A pilot's camera, 19 mm wide and 8 g, hangs between two upright cheeks in the nose of a quadcopter. Please design the cheek; one shape must serve both sides. 600 a year.

Datum: the camera's tilt axis, where an M2 screw passes through the cheek into the camera. The pilot sets the tilt by hand, and the screw's friction holds it.

The cheek stands between two horizontal plates 28 mm apart. The lower plate's top face is 11.35 mm below the axis. Both plates have a square-ended slot 12.0 x 2.2 mm, centred 5.5 mm behind the axis; the lower plate is 2.5 mm thick and the upper 2 mm. Standoffs with rubber rings limit the cheek to 11 mm ahead of the axis and 22 mm behind it.

Full thrust accelerates the craft at 7 g. The cheek must not rattle.

The load is tiny: 8 g at 7 g is about 0.55 N. Rattle is the real problem, since any play shows in the picture. So the cheek is a flat piece of 2 mm phenolic laminate, light and easily routed, and its fits do the work.

It is 28.08 mm high over the shoulders, 0.08 more than the gap, so the plates nip it when their screws are tightened. Its two tabs are 11.96 mm long, which leaves 0.04 mm in the slots, and 1.8 mm high, so they stay inside both plates. A round cutter would leave a fillet at the root of each tab and hold the shoulder off the plate; a relief of 1.2 mm radius there prevents that.

Ordinary routing strays by up to 0.1 mm, and bought standoffs vary about as much, so the nip could vanish or the tabs jam. Before each batch, measure the standoffs and the slots, then correct the cutter's path on a trial cheek until its shoulders stand 0.08 mm proud and its tabs just push in.

The cheek is 32 mm long and stays 0.5 mm inside its limits at each end. Four slots 2.2 mm wide lighten it. The camera's hole is 2.2 mm, and there are two more of that size ahead of it.

The part in CadQuery (millimetres):

```python
"""Camera cheek. Lies flat; x runs aft and y is the height in the craft. The camera's tilt axis is at x = -82, y = 15.5, not at the origin."""

import cadquery as cq

BUTTON_HEAD = 1.65
BOTTOM_T = 2.5
ARM_T = 6
DECK_T = 2
CHEEK_T = 2
SHORT_POST = 20
LONG_POST = ARM_T + DECK_T + SHORT_POST
Z_BOTTOM = BUTTON_HEAD
Z_ARM = Z_BOTTOM + BOTTOM_T
Z_DECK = Z_ARM + ARM_T
Z_BAY = Z_DECK + DECK_T
Z_TOP = Z_BAY + SHORT_POST
M2_CLEAR = 2.2
INSIDE_R = 1.2
CAMERA_X = -82
CAMERA_Z = 15.5
CHEEK_FRONT, CHEEK_BACK, CHEEK_WAIST = -92.5, -60.5, 2
TAB_X, TAB_L, TAB_H = -76.5, 12, 1.8
TAB_PLAY, CHEEK_NIP = 0.04, 0.08  # the shoulders stand proud of the standoffs, so that the plates nip them
CHEEK_SLOTS = [(-85, -65.5, 23), (-77.5, -65.5, 17.5), (-74.5, -65.5, 12.6), (-88, -64.5, 7.6)]
CHEEK_HOLES = [(-86.5, 19.5), (-88, 15.5)]
SLOT_W = 2.2

middle, shoulder, tab_half = (Z_ARM + Z_TOP) / 2, (LONG_POST + CHEEK_NIP) / 2, (TAB_L - TAB_PLAY) / 2
tab_back, tab_front = TAB_X + tab_half, TAB_X - tab_half

# upper half, with cutter reliefs at the tabs
part = (
    cq.Workplane("XY", origin=(0, middle, 0))
    .moveTo(CHEEK_BACK - CHEEK_WAIST, 0)
    .lineTo(CHEEK_BACK - CHEEK_WAIST, 7)
    .lineTo(CHEEK_BACK, 10)
    .lineTo(CHEEK_BACK, shoulder)
    .lineTo(tab_back + 2 * INSIDE_R, shoulder)
    .threePointArc((tab_back + INSIDE_R, shoulder - INSIDE_R), (tab_back, shoulder))
    .lineTo(tab_back, shoulder + TAB_H)
    .lineTo(tab_front, shoulder + TAB_H)
    .lineTo(tab_front, shoulder)
    .threePointArc((tab_front - INSIDE_R, shoulder - INSIDE_R), (tab_front - 2 * INSIDE_R, shoulder))
    .lineTo(CHEEK_FRONT, shoulder)
    .lineTo(CHEEK_FRONT, 10)
    .lineTo(CHEEK_FRONT + CHEEK_WAIST, 7)
    .lineTo(CHEEK_FRONT + CHEEK_WAIST, 0)
    .close()
    .extrude(CHEEK_T)
)

# rounded corners (x, y, radius)
corners = [
    (CHEEK_FRONT, shoulder, 1), (CHEEK_FRONT, 10, 2), (CHEEK_FRONT + CHEEK_WAIST, 7, 3),
    (CHEEK_BACK - CHEEK_WAIST, 7, 3), (CHEEK_BACK, 10, 2), (CHEEK_BACK, shoulder, 1),
    (tab_back, shoulder + TAB_H, 0.5), (tab_front, shoulder + TAB_H, 0.5),
]
for x, y, radius in corners:
    part = part.edges(cq.selectors.NearestToPointSelector((x, middle + y, CHEEK_T / 2))).fillet(radius)

part = part.mirror("XZ", (0, middle, 0), union=True)

for start, end, height in CHEEK_SLOTS:
    part = part.cut(
        cq.Workplane("XY").center((start + end) / 2, height).slot2D(end - start, SLOT_W).extrude(CHEEK_T)
    )

part = part.cut(
    cq.Workplane("XY")
    .pushPoints([(CAMERA_X, CAMERA_Z), *CHEEK_HOLES])
    .circle(M2_CLEAR / 2)
    .extrude(CHEEK_T)
)

result = part
```
